Short shaft for a robot wrist: it takes torque from a bevel gear at one end to a spur gear at the other. Two per robot, 800 a year.

Positions are from the crossing point of the bevel gears' axes.
- Bevel gear, bought: splined bore 15 × 0.6 × 23, pressure angle 25°, 13.2 mm inside its teeth, from 17 to 33
- Ball bearings, 15 mm bore: 33 to 44 and 64 to 75
- Spur gear: 15 mm bore, 75 to 102, key 5 × 5 × 25

Both gears must be held endwise. They and the key are set with retaining compound, which takes up their play. Peak torque is 36 N m, reversing, at about 2,100 rpm. The bevel teeth add a side force of 1,740 N at 21, outside the bearings. It runs in grease.

The bevel gear overhangs its bearing, so the end of the splines is the critical section. There the hob's run-out leaves a neck of 12.2 mm. At peak it carries about 100 MPa in torsion and 120 MPa in bending. Tempered 42CrMo4 takes that with a good margin.

I turn the shaft from bar, hob the splines, mill the keyseat and grind the seats. A 19 mm collar from 44 to 64 sets the distance between the bearings. Their seats are a light press, k5: I draw them at 15.005 mm, its middle, and grind them to between 15.001 and 15.009 mm. At 15.012 mm they would be 0.003 mm over it. The spur gear's seat is 14.98 mm, so the gear slides on.

The key carries 36 N m / 7.5 mm = 4.8 kN, about 120 MPa on its flank.

A circlip groove outside each gear holds it endwise: the bevel gear against the inner bearing, the spur gear against the outer one. The whole shaft is 91 mm long.

CAD program (FreeCAD, mm):

```python
"""Transfer shaft."""

import math

import FreeCAD as App
import Part
from FreeCAD import Vector

SLIP = 0.02  # off a shaft under a keyed hub, and on the bore for the ring of a bearing that slides in
TIGHT = 0.005  # on the seats that the bearings are pressed on: the middle of k5, which at 15 mm is 0.001 to 0.009
EDGE = 0.5

KEY_WIDTH, KEY_HEIGHT, KEY_LENGTH, KEY_DEPTH = 5, 5, 25, 3

SPLINE_MODULE, SPLINE_TEETH = 0.6, 23
SPLINE_TIP, SPLINE_NECK, SPLINE_RUN_OUT = 14.9, 12.2, 7
SPLINE_ANGLE = 25
NECK_EDGE = 0.5

CLIP_WIDTH, CLIP_GROOVE = 1, 14.3
CLIP_PLAY = 0.1
CLIPS = (16, 102)

Z_START, Z_SHOULDER, Z_COLLAR, Z_COLLAR_END, Z_HUB, Z_END = 14, 33, 44, 64, 75, 105
Z_TEETH_END = Z_SHOULDER - SPLINE_RUN_OUT
HUB_BORE, HUB_END = 15, 102


def turned():
    tip, neck = SPLINE_TIP / 2, SPLINE_NECK / 2
    seat, collar, hub = (15 + TIGHT) / 2, 19 / 2, (15 - SLIP) / 2
    groove = CLIP_GROOVE / 2
    (a0, a1), (b0, b1) = [(z - CLIP_PLAY / 2, z + CLIP_WIDTH + CLIP_PLAY / 2) for z in CLIPS]
    points = [
        (0, Z_START),
        # splines, with a circlip groove
        (tip - EDGE, Z_START), (tip, Z_START + EDGE),
        (tip, a0), (groove, a0), (groove, a1), (tip, a1),
        (tip, Z_TEETH_END),
        # neck
        (neck, Z_TEETH_END), (neck, Z_SHOULDER),
        # bearing seat
        (seat - NECK_EDGE, Z_SHOULDER), (seat, Z_SHOULDER + NECK_EDGE), (seat, Z_COLLAR),
        # collar
        (collar - EDGE, Z_COLLAR), (collar, Z_COLLAR + EDGE),
        (collar, Z_COLLAR_END - EDGE), (collar - EDGE, Z_COLLAR_END),
        # bearing seat
        (seat, Z_COLLAR_END), (seat, Z_HUB),
        # seat of the gear, with a circlip groove
        (hub, Z_HUB),
        (hub, b0), (groove, b0), (groove, b1), (hub, b1),
        (hub, Z_END - EDGE), (hub - EDGE, Z_END),
        (0, Z_END),
    ]
    profile = Part.makePolygon([Vector(r, 0, z) for r, z in points + points[:1]])
    return Part.Face(profile).revolve(Vector(0, 0, 0), Vector(0, 0, 1), 360)


def half_tooth(module, teeth, radius, backlash, pressure=20):
    """Half the angle that an involute tooth spans at a radius; backlash is taken off its thickness."""
    pitch, pressure = module * teeth / 2, math.radians(pressure)
    angle = math.acos(min(1, pitch * math.cos(pressure) / radius))
    return (math.pi * module / 2 - backlash) / (2 * pitch) + math.tan(pressure) - pressure - math.tan(angle) + angle


def tooth_gaps(m, teeth, z0, z1, pressure, backlash):
    """The ring of metal that the hob takes; a tooth stands on +x."""
    pitch = m * teeth / 2
    radii = [pitch + m * k for k in (-1.25, -0.6, 0, 0.55, 1.1)]
    halves = [half_tooth(m, teeth, r, backlash, pressure) for r in radii]
    step = 2 * math.pi / teeth
    near = [Vector(r * math.cos(a), r * math.sin(a), z0) for r, a in zip(radii, halves)]
    far = [Vector(r * math.cos(step - a), r * math.sin(step - a), z0) for r, a in zip(radii, halves)]
    far.reverse()
    near_flank, far_flank = Part.BSplineCurve(), Part.BSplineCurve()
    near_flank.interpolate(near)
    far_flank.interpolate(far)
    wire = Part.Wire([
        near_flank.toShape(),
        Part.LineSegment(near[-1], far[0]).toShape(),
        far_flank.toShape(),
        Part.LineSegment(far[-1], near[0]).toShape(),
    ])
    gap = Part.Face(wire).extrude(Vector(0, 0, z1 - z0))
    return [gap.rotated(Vector(0, 0, 0), Vector(0, 0, 1), k * 360 / teeth) for k in range(teeth)]


def keyseat(d, z):
    """Where a key lies on a shaft along z: on +x, its length along z."""
    x, r = d / 2 - KEY_DEPTH, KEY_WIDTH / 2
    low, high = z - KEY_LENGTH / 2 + r, z + KEY_LENGTH / 2 - r
    wire = Part.Wire([
        Part.LineSegment(Vector(x, r, low), Vector(x, r, high)).toShape(),
        Part.Arc(Vector(x, r, high), Vector(x, 0, high + r), Vector(x, -r, high)).toShape(),
        Part.LineSegment(Vector(x, -r, high), Vector(x, -r, low)).toShape(),
        Part.Arc(Vector(x, -r, low), Vector(x, 0, low - r), Vector(x, r, low)).toShape(),
    ])
    return Part.Face(wire).extrude(Vector(KEY_HEIGHT + 1, 0, 0))


piece = turned()
piece = piece.cut(tooth_gaps(SPLINE_MODULE, SPLINE_TEETH, Z_START, Z_TEETH_END, SPLINE_ANGLE, 0))
piece = piece.cut(keyseat(HUB_BORE, (Z_HUB + HUB_END) / 2))

result = piece
Part.show(result)
```
